Two infrared diodes look out sideways from a flying toy's rim, and each needs this part to hold it there and to keep its light from leaking sideways to a receiver nearby. Distances are from the toy's vertical axis, along the diode's own axis. A plastic lug has a plain round hole of 4.6 mm from 51.2 to 54.0 mm. The diode is 3.0 mm across; its back is at 47.2 and its lens tip at 52.4. Two insulated legs leave the back, run straight to 43.1, then bend down. The assembly is pushed outward into the lug by hand, and must stay put in falls and under motor vibration. One million are needed a year.

A soft black tube can hold the diode, hold itself in the lug and block stray light, with no clip or glue. Silicone stretches far enough for both fits, and a plain length cut from extruded tube needs no mould.

The bore is 2.5 mm, stretched over the 3.0 mm diode. The outside is 5.0 mm, squeezed into the 4.6 mm hole over nearly 3 mm of length, so friction holds it.

The sleeve is 10 mm long, from 44.2 to 54.2 mm. Its mouth stands 1.8 mm beyond the lens, which shades the light sideways. Its tail covers 3 mm of the legs and ends before they bend.

The part in build123d (millimetres):

```python
"""Side sleeve. The diode's axis is z here: the tail, at z = 0, sits 44.2 mm from the toy's axis, and the mouth, at z = 10, 54.2 mm."""

from build123d import *

SLEEVE_BORE = 2.5  # stretched over the 3 mm diode
SIDE_SLEEVE_D = 5.0
SIDE_SLEEVE_L = 10.0
d = SIDE_SLEEVE_D
length = SIDE_SLEEVE_L

with BuildPart() as tube:
    with BuildSketch():
        Circle(d / 2)
        Circle(SLEEVE_BORE / 2, mode=Mode.SUBTRACT)
    extrude(amount=length)

result = tube.part
```
